A round hatch gives access to the cable connections inside the fork of a tracking turntable. Rain and dust must not get in past it.

What it lies between:
- below, a flat steel ring with a 360 mm bore, welded under a plate whose opening is 422 mm across;
- above, a flat aluminium hatch, 420 mm across and 5 mm thick;
- eight M5 countersunk screws on a 390 mm circle, which pass through and pull the hatch down; their threads go right through the steel ring into the fork, and they are set in medium thread locker;
- two M5 threads through the hatch on the same circle, each midway between two screws: two of the screws go in there to push the hatch off.

What it must do:
- seal at hand-tight screws, although the ring is welded and not machined;
- leave the 360 mm opening free;
- hold the hatch's underside no more than 3 mm above the ring;
- survive -15 to 50 °C and being opened for service.

Make 12 a year.

A welded ring is never quite flat, so the seal must give way easily between screws that are about 150 mm apart. Closed-cell foam does that at low force and does not soak up water. A hard rubber sheet would need much more pull from eight M5 screws.

The sheet is 3 mm thick and is pressed to 2 mm. That squeeze of a third takes up unevenness and keeps the hatch within its 3 mm. No hard stop holds the hatch at 2 mm, and M5 screws can crush foam much further. So each screw is turned 1¼ turns from where its head first touches the resting hatch, which is 1 mm at a pitch of 0.8 mm, a little at a time all round. The thread locker then keeps it there.

The ring runs from 360 to 420 mm diameter, the full width shared by steel ring and hatch. It therefore seals on both sides of the screws, with 12 mm of foam inside and outside each hole. The outer edge keeps 1 mm from the plate's opening. The eight holes are 5.5 mm.

The foam can't stop water that runs down a screw and along its thread into the fork. The thread locker does that, and must be renewed each time the hatch is closed.

Under the two jacking threads the foam has no holes, and the steel below is whole. The screws that push the hatch off dent or pierce the foam there, but 12 mm of it remains on either side. A gasket that is torn further is replaced.

It is cut by laser in one piece, without a joint that could leak and without a die.

CAD program (FreeCAD, mm):

```python
"""Hatch gasket. Drawn at its free thickness; the hatch squeezes it by a third.

z is the height over the turntable's floor. The steel ring's top lies at 835 and the hatch's underside at 837, so the free sheet overlaps each by 0.5.
"""

import math
import FreeCAD as App
import Part
from FreeCAD import Vector

CLEARANCE = {3: 3.4, 4: 4.5, 5: 5.5, 6: 6.6, 8: 9, 10: 11, 12: 13.5, 16: 17.5}  # ISO 273 medium


def around(count, start=0):
    return [math.radians(start + k * 360 / count) for k in range(count)]


def circle(d, count, z, start=0):
    return [Vector(d / 2 * math.cos(a), d / 2 * math.sin(a), z) for a in around(count, start)]


GASKET_FREE = 3
GASKET_T = 2
PLATE = 5
KNEE_Z = 840
HATCH_D, HATCH_RING, HATCH_T, HATCH_CIRCLE = 420, (360, 456), 5, 390
HATCH_TOP = KNEE_Z - PLATE + GASKET_T + HATCH_T
HATCH_SCREWS = circle(HATCH_CIRCLE, 8, HATCH_TOP)


def bore(shape, places, d, top, bottom):
    """A hole at each place, between two heights over it."""
    return shape.cut([Part.makeCylinder(d / 2, top - bottom, p + Vector(0, 0, bottom)) for p in places])


def sleeve(inner, outer, low, high):
    base = Vector(0, 0, low)
    return Part.makeCylinder(outer / 2, high - low, base).cut(Part.makeCylinder(inner / 2, high - low, base))


low = KNEE_Z - PLATE - (GASKET_FREE - GASKET_T) / 2
gasket = sleeve(HATCH_RING[0], HATCH_D, low, low + GASKET_FREE)
gasket = bore(gasket, HATCH_SCREWS, CLEARANCE[5], 1, -(HATCH_T + GASKET_T) - 1)

result = gasket
Part.show(result)
```
